Requirements for the free roller at the far end of a sanding belt:
- The belt is 100 mm wide and 1 mm thick, runs at 8 m/s and pulls on the roller with 92 N. Work may press on it with another 50 N.
- The roller must keep the belt centred; its axis can be tilted by about a degree to help.
- It turns on two 6201 ball bearings, 32 mm outside and 10 mm wide, with their outer faces 96 mm apart. The fixed shaft between them is 15 mm thick.
- The belt path is laid out for a diameter of 38 mm at mid-length.
- The fork that carries it has its inner faces 100 mm apart.
- Fine wood dust. 20,000 a year.

A roller of 38 mm at 8 m/s turns at 4,000 rpm, so it should be light and true. I mould it in PA6-GF30, which is stiff enough to hold bearings, and bore both seats afterwards, because a moulded bore would not be round enough.

The surface rises from 36.8 mm at the ends to 38 mm in the middle. This crown draws the belt to the centre. The mould parts at the crown, where the diameter is largest, and the gate sits on an end face so that its mark does not touch the belt. The parting line does run under the belt, so any flash on it must be trimmed flush.

The roller is 96 mm long, flush with the bearings, which leaves 2 mm to the fork at each end. Inside, the bore narrows from about 30 mm at the ends to 29 mm in the middle. That gives the core its draft, clears the 15 mm shaft, and leaves a shoulder behind each bearing. The wall is 4.4 mm in the middle and about 2.4 mm at the seats.

CAD program (FreeCAD, mm):

```python
"""Idler drum."""

import FreeCAD as App
import Part
from FreeCAD import Vector

BEARINGS = {"6005": (25, 47, 12), "6804": (20, 32, 7), "6903": (17, 30, 7), "6201": (12, 32, 10)}  # bore, outside, width
SEAT_FIT = 0.09  # a bored seat in plastic is this much under its bearing, which is pressed in
IDLER_R = 19
IDLER_H = 96
CROWN = 0.6
IDLER_BORE, IDLER_BEARING = BEARINGS["6201"][1:]  # the seats of the idler's 6201 bearings

half = IDLER_H / 2
profile = [(IDLER_R - CROWN, half), (15.1, half), (14.6, 0), (15.1, -half), (IDLER_R - CROWN, -half), (IDLER_R, 0)]
outline = Part.makePolygon([Vector(r, 0, z) for r, z in profile + profile[:1]])
idler = Part.Face(outline).revolve(Vector(0, 0, 0), Vector(0, 0, 1), 360)
for z in (-half, half - IDLER_BEARING):
    idler = idler.cut(Part.makeCylinder((IDLER_BORE - SEAT_FIT) / 2, IDLER_BEARING, Vector(0, 0, z)))

result = idler
Part.show(result)
```
